Design the propeller for the two rotors of a 90 g quadcopter that turn anticlockwise, seen from above. 100,000 a year.

Each must lift 0.23 N in hover at about 13,800 rpm and 0.56 N at 21,500 rpm. The motor gives 2.5 mN m continuously and 4 mN m at its peak.

Datum: the motor's flat top, 8.4 mm across. From it rises a spigot 3 mm across and 4.2 mm high, with two flats 2.4 mm apart and an M1.6 thread down its middle. An M1.6 x 5 screw comes from above through a cap 6.9 mm across with a 1 mm floor.

The next rotor's axis is 87 mm away and carries an equal disc, so stay under 85 mm across. The aircraft's dome rises to about 1 mm above the datum at 38 mm from the axis. Owners will change propellers themselves and will hit furniture with them.

PA6 is tough enough to bend on furniture, and moulding repeats the blade closely enough for balance.

Two blades span 76 mm. Their square corners sweep 76.5 mm, which leaves 10.5 mm to the neighbouring disc. The chord peaks at about 13 mm near 14 mm radius and falls to 8.5 mm at square tips. The angle falls from 13.5 to 8 degrees, a pitch of about 33 mm over the outer blade. Thrust and torque are to be tested.

The blades rise toward the tip. There the trailing edge is 3.4 mm above the datum, so it clears the dome by about 2 mm.

At full speed a blade of about 0.5 g pulls 0.0005 × 0.020 × 2250² = 51 N, or some 3 MPa at the root.

The hub is 8 mm across and 5.6 mm high. Its bore copies the flats with 0.03 mm of play, so they carry the torque. Above the spigot it steps down to 1.8 mm: an owner cannot fit it upside down, and the screw still gets 2.6 mm of thread.

CAD program (build123d, mm):

```python
"""Propeller CCW."""

import math
from build123d import *

DRAFT = 1
LEAD = 0.3  # lead-in chamfer of bores and pins
MARK_D = 1.6
MARK_H = 0.3
BLADE_MARK = 8
SPIGOT_D = 3
SPIGOT_FLATS = 2.4
SPIGOT_H = 4.2
PROP_D = 76
HUB_D = 8
HUB_H = 5.6
BLADE_ROWS = [  # radius, chord, blade angle, crown, height of the chord over the hub's seat
    (0, 9, 0, 2.5, 2.8), (4, 9.8, 9, 2.1, 3), (9, 12.2, 13.5, 1.3, 3.45), (14, 13.3, 13.5, 0.9, 3.65),
    (20, 12.9, 12.5, 0.8, 3.8), (26, 11.7, 11, 0.75, 3.95), (32, 10.2, 9.5, 0.7, 4.1), (PROP_D / 2, 8.5, 8, 0.65, 4.3)]
BLADE_EDGE, HUB_PLAY = 0.55, 0.03  # the hub slips on; flats and screw hold it
CAP_D = 6.9


def along(rows, column, s):
    """A column's value at s, on a smooth curve through the rows."""
    def rate(i):
        a, b = rows[max(i - 1, 0)], rows[min(i + 1, len(rows) - 1)]
        return (b[column] - a[column]) / (b[0] - a[0])
    k = max([0] + [i for i in range(len(rows) - 1) if rows[i][0] <= s])
    h = rows[k + 1][0] - rows[k][0]
    t = (s - rows[k][0]) / h
    return (1 - t) ** 2 * ((1 + 2 * t) * rows[k][column] + t * h * rate(k)) + t * t * ((3 - 2 * t) * rows[k + 1][column] + (t - 1) * h * rate(k + 1))


def pair(*solids):
    return [*solids, *(s.mirror(Plane.YZ) for s in solids)]


def post(x, y, z0, z1, d, taper=DRAFT):
    """A round boss or core pin, d across at z0, that narrows toward z1."""
    base, length = Plane((x, y, z0), x_dir=(1, 0, 0), z_dir=(0, 0, z1 - z0)), abs(z1 - z0)
    if not taper:
        return Solid.make_cylinder(d / 2, length, base)
    return Solid.make_cone(d / 2, d / 2 - length * math.tan(math.radians(taper)), length, base)


def turned(*points):
    """A profile of (radius, z), revolved about z."""
    return Solid.revolve(Face(Wire.make_polygon([(r, 0, z) for r, z in points])), 360, Axis.Z)


def spigot_section(play=0):
    with BuildSketch() as section:
        Circle(SPIGOT_D / 2 + play)
        Rectangle(2 * SPIGOT_D, SPIGOT_FLATS + 2 * play, mode=Mode.INTERSECT)
    return section.sketch


def blade_stations():
    """From tip to tip: x, chord, the rise of the chord toward +y, crown, height. The leading edge is the high one."""
    tip = BLADE_ROWS[-1][0]
    for x in (tip * k / 14 for k in range(-14, 15)):
        chord, angle, crown, height = (along(BLADE_ROWS, column, abs(x)) for column in (1, 2, 3, 4))
        yield x, chord, math.copysign(math.tan(math.radians(angle)), x), crown, height


def propeller_body(marked=False):
    sections = []
    for x, chord, rise, crown, height in blade_stations():
        point = lambda u, up: Vector(x, u * chord / 2, height + u * chord / 2 * rise + up)
        lip = BLADE_EDGE / 2
        sections.append(Wire([Edge.make_three_point_arc(point(-1, lip), point(0, lip + crown), point(1, lip)), Edge.make_line(point(1, lip), point(1, -lip)),
                              Edge.make_line(point(1, -lip), point(-1, -lip)), Edge.make_line(point(-1, -lip), point(-1, lip))]))
    r = HUB_D / 2
    with BuildPart() as body:
        add(turned((0, 0), (r, 0), (r + 0.1, BLADE_ROWS[0][4]), (CAP_D / 2, HUB_H), (0, HUB_H)))
        add(Solid.make_loft(sections))
        if marked:
            z = along(BLADE_ROWS, 4, BLADE_MARK)
            add(pair(post(BLADE_MARK, 0, z + 0.3, z - BLADE_EDGE / 2 - MARK_H, MARK_D + 0.3, 10)))
    return body.part


def propeller_bore():
    """It steps down over the spigot, so that a propeller goes on one way up only."""
    with BuildPart() as hole:
        extrude(spigot_section(HUB_PLAY / 2), SPIGOT_H + 0.15)
        add(post(0, 0, 0, 2 * LEAD + 0.1, SPIGOT_D + 2 * LEAD, 45))
        add(post(0, 0, 0, HUB_H, 1.8, 0))
    return hole.part


with BuildPart() as propeller:
    add(propeller_body())
    add(propeller_bore(), mode=Mode.SUBTRACT)

result = propeller.part
```
